A small disc is needed between the rod and the piston of an air cylinder with a 16 mm bore, 500 a year. Everything is centred on the rod's axis.

In front is the rod's shoulder, 5.46 mm in outer diameter, with a 4.47 mm spigot passing through. Behind is the piston's hub, which bears between 6.5 and 8.25 mm in diameter. Inside that, an O-ring seals on the spigot in a groove 6.1 mm in diameter and 1.4 mm long, open to the front, which the disc's rear face must close. An M3 screw clamps the three with about 1,000 N. Up to 2 mm is free between shoulder and hub.

Round the hub lies a loose ring magnet, 14 × 9 × 3, which this disc must keep in place without weakening its field at a switch outside the cylinder. A 10 mm rubber bumper rests on the front face.

The shoulder is narrow. Outside the bore's countersink it bears on π × (2.73² − 2.45²) = 4.6 mm², so 1,000 N presses with about 220 MPa. That is close to what 6061 stands before it yields, and the screw would lose its tension. 7075-T6 has ample reserve. Ordinary steel would carry the load too, but it would draw the magnet's field away from the switch.

The outside is 14 mm, which covers the whole magnet and stays 1 mm clear of the bore all round. The thickness is 1.5 mm. The 4.5 mm bore centres the disc on the spigot with 0.03 mm of play.

It is turned and reamed on the bar, parted off and faced to thickness, because that thickness sets where the piston sits.

The model, in OpenSCAD:

```openscad
// Magnet washer.

$fn = 96;

MOUTH = 0.2;
SPIGOT_D = 4.5;
WASHER_T = 1.5;
MAGNET_D = 14;

// The section from the bore to the rim, chamfered at all four corners.
module section() {
    bore_r = SPIGOT_D / 2;
    rim_r = MAGNET_D / 2;
    polygon([
        [bore_r + MOUTH, 0],
        [rim_r - MOUTH, 0],
        [rim_r, MOUTH],
        [rim_r, WASHER_T - MOUTH],
        [rim_r - MOUTH, WASHER_T],
        [bore_r + MOUTH, WASHER_T],
        [bore_r, WASHER_T - MOUTH],
        [bore_r, MOUTH]
    ]);
}

rotate_extrude() section();
```
